A 50-litre spraying quadcopter stands on two skids, one a side, 800 a year, each of which takes 470 N at either foot when a full aircraft lands hard on rough, wet ground. Measured from the floor under the aircraft's middle (x lengthwise, y sideways, z up), a skid ends in two upright 25.7 mm sockets at x = ±272, y = 137, whose mouths are at z = 492, with a stop at z = 537.5 and an M5 bolt lengthwise through each at z = 518. A crossbar is bolted to it from the side at x = ±306.5, y = 160, z = 256 through sleeves 7.9 mm across, and rubber feet 38 mm across and 62 long sit on it at x = ±224.5, y = 190.

One bent tube replaces two legs, a runner and their joints. It is 6061, 25.4 mm across with a 2.1 mm wall, so it slides into the sockets. All bends share a 56 mm radius and so one bending die. At 2.2 diameters that is tight for hardened 6061, so the tube is bent soft and hardened to T6 afterwards, then powder-coated.

From z = 440 the legs splay out to the 380 mm track and pass outside the crossbar's ends. Between the feet the tube rises by about 100 mm, so the aircraft stands on four points and does not rock on a stone under its middle.

A foot lies at most 100 mm horizontally from the leg's line: 470 N × 0.1 m = 47 N m. On a modulus of 828 mm³ that is 57 MPa. The crossbar's 8.2 mm holes are in the tube's sides, near the neutral line of the lengthwise bending. Two 3 mm holes underneath drain it.

The model, in OpenSCAD:

```openscad
/* Skid. */

$fn = 96;

ARM_Z = 518;
LEG_D = 25.4;
LEG_WALL = 2.1;
LEG_BEND = 56;
LEG_X = 272;
LEG_Y = 137;
LEG_STOP_Z = 21.5;
LEG_STOP_D = 4;
SLEEVE_D = 38;
SPLAY_Z = 440;  // the legs splay from this height to the feet
TRACK = 380;
SKID = [[LEG_X, SPLAY_Z], [323, 168], [305, SLEEVE_D / 2], [163, SLEEVE_D / 2], [98, 122]];  // x and z of the bends of one half
SKID_DRAIN_X = 189;
CROSSBAR_Z = 256;
LEG_SLEEVE_HOLE = 8.2;
CHAMFER = 0.5;
BEND_STEP = 2;  // degrees
eps = 0.1;

// How far a skid lies from the middle at that height.
function splay(z) = LEG_Y + (TRACK / 2 - LEG_Y) * (SPLAY_Z - z) / (SPLAY_Z - SLEEVE_D / 2);

function unit(v) = v / norm(v);

LEG_END_Z = ARM_Z + LEG_STOP_Z - LEG_STOP_D / 2;
LEG_TOP = [SKID[0][0], splay(SKID[0][1]), SKID[0][1]];
LEG_KNEE = [SKID[1][0], splay(SKID[1][1]), SKID[1][1]];
LEG_JOINT = LEG_TOP + (LEG_KNEE - LEG_TOP) * ((SPLAY_Z - CROSSBAR_Z) / (SPLAY_Z - LEG_KNEE[2]));  // where a crossbar meets a leg

function skid_corners(over = 0) =
    let (half = concat([[LEG_X, LEG_Y, LEG_END_Z + over]],
                       [for (p = SKID) [p[0], splay(p[1]), p[1]]]))
    concat(half, [for (i = [len(half) - 1 : -1 : 0]) [-half[i][0], half[i][1], half[i][2]]]);

// Points and tangents along the bend at corner b.
function bend(a, b, c) =
    let (into = unit(b - a),
         out = unit(c - b),
         angle = acos(into * out),
         side = unit(out - into * cos(angle)),
         start = b - into * LEG_BEND * tan(angle / 2),
         steps = ceil(angle / BEND_STEP))
    [for (i = [0 : steps])
        let (t = angle * i / steps)
        [start + LEG_BEND * (sin(t) * into + (1 - cos(t)) * side),
         cos(t) * into + sin(t) * side]];

function stations(corners) =
    let (n = len(corners))
    concat([[corners[0], unit(corners[1] - corners[0])]],
           [for (i = [1 : n - 2]) each bend(corners[i - 1], corners[i], corners[i + 1])],
           [[corners[n - 1], unit(corners[n - 1] - corners[n - 2])]]);

// The ring at station i, carried on from station to station.
function rings(path, ring, i = 0) =
    i == len(path) - 1 ? [ring] :
    let (way = path[i + 1][0] - path[i][0],
         centre = path[i + 1][0],
         normal = path[i + 1][1],
         next = [for (p = ring) p + way * (((centre - p) * normal) / (way * normal))])
    concat([ring], rings(path, next, i + 1));

// A round bar along the skid, longer by over at both ends.
module bar(d, over = 0) {
    path = stations(skid_corners(over));
    n = $fn;
    first = [for (j = [0 : n - 1]) path[0][0] + d / 2 * [cos(360 * j / n), sin(360 * j / n), 0]];
    last = (len(path) - 1) * n;
    polyhedron(
        points = [for (ring = rings(path, first)) each ring],
        faces = concat(
            [[for (j = [n - 1 : -1 : 0]) j]],
            [for (i = [0 : len(path) - 2], j = [0 : n - 1])
                let (k = (j + 1) % n)
                [i * n + j, i * n + k, (i + 1) * n + k, (i + 1) * n + j]],
            [[for (j = [0 : n - 1]) last + j]]),
        convexity = 10);
}

module end_chamfer() {
    r = LEG_D / 2;
    rotate_extrude()
        polygon([[r - CHAMFER - eps, eps], [r + eps, -CHAMFER - eps], [r + eps, eps]]);
}

module skid_holes() {
    for (s = [-1, 1]) {
        translate([s * (LEG_X + LEG_D / 2 + 1), LEG_Y, ARM_Z])
            rotate([0, -90 * s, 0])
                cylinder(d = 5.2, h = LEG_D + 3);
        translate([s * LEG_JOINT[0], LEG_JOINT[1] + LEG_D / 2 + 1, CROSSBAR_Z])
            rotate([90, 0, 0])
                cylinder(d = LEG_SLEEVE_HOLE, h = LEG_D + 3);
        translate([s * SKID_DRAIN_X, TRACK / 2, (SLEEVE_D - LEG_D) / 2 - 1])
            cylinder(d = 3, h = LEG_WALL + 3);
    }
}

module skid() {
    difference() {
        bar(LEG_D);
        bar(LEG_D - 2 * LEG_WALL, over = 1);
        for (s = [-1, 1])
            translate([s * LEG_X, LEG_Y, LEG_END_Z])
                end_chamfer();
        skid_holes();
    }
}

skid();
```
